Where a tuner's string post leaves the face of a guitar's wooden head, it needs a bearing that keeps it from wearing into the wood. Six a guitar makes 18,000 a year.

The head is 15 mm thick with a 9 mm through hole. The post is 5.92 mm in diameter and turns slowly by hand. Its 8 mm foot fills the lowest 2 mm of the hole and must stay free. Above the face, the post begins to narrow at 2.5 mm, and the bearing must stay below that so the string's turns have the whole waist.

The string pulls sideways with 125 N, 4.5 mm above the face. With the post's other bearing at the back of the head, that comes to about 145 N on this one. The bearing must not work loose, and it is in plain view.

The side load has to spread into soft wood. A sleeve 8 mm deep and 9.1 mm across does it: 145 N over 73 mm² is 2 MPa on average, and more near the face, where the post leans. It ends 5 mm short of the post's foot.

The sleeve is knurled and 0.1 mm over its hole, so it presses in and stays. A 14 mm flange stops it at the face and hides the hole's edge. It is domed and only 1.8 mm high, below where the post narrows.

Free-cutting brass turns well and makes a fair bearing at hand speed. The seat and the 6 mm bore are cut in one chucking, which keeps them concentric; the dome follows from the other end. Nickel is barrel-plated all over, bore included, since the post's play has room for it.

The model, in FreeCAD:

```python
"""Bushing."""

import FreeCAD as App
import Part
from FreeCAD import Vector

GRIP = 0.1  # interference of a seat in wood; its knurl stands some 0.3 more across and is drawn plain
POST_BORE = 6
BUSHING_D, BUSHING_H, BUSHING_SEAT, BUSHING_L = 14, 1.8, 9, 8


def bushing_profile():
    bore, seat = POST_BORE / 2, (BUSHING_SEAT + GRIP) / 2  # the seat is knurled
    return [(bore, -BUSHING_L), (seat - 0.4, -BUSHING_L), (seat, 0.8 - BUSHING_L), (seat, 0), (BUSHING_D / 2, 0),
            (BUSHING_D / 2, 0.6), (seat + 0.6, BUSHING_H), (bore, BUSHING_H)]


points = [Vector(x, 0, z) for x, z in bushing_profile()]
profile = Part.Face(Part.makePolygon(points + points[:1]))
body = profile.revolve(Vector(0, 0, 0), Vector(0, 0, 1), 360)

top_edges = [e for e in body.Edges if e.BoundBox.ZMin > BUSHING_H - 0.01]
rim = max(top_edges, key=lambda e: e.Curve.Radius)  # outer edge of the top
result = body.makeFillet(3, [rim])
Part.show(result)
```
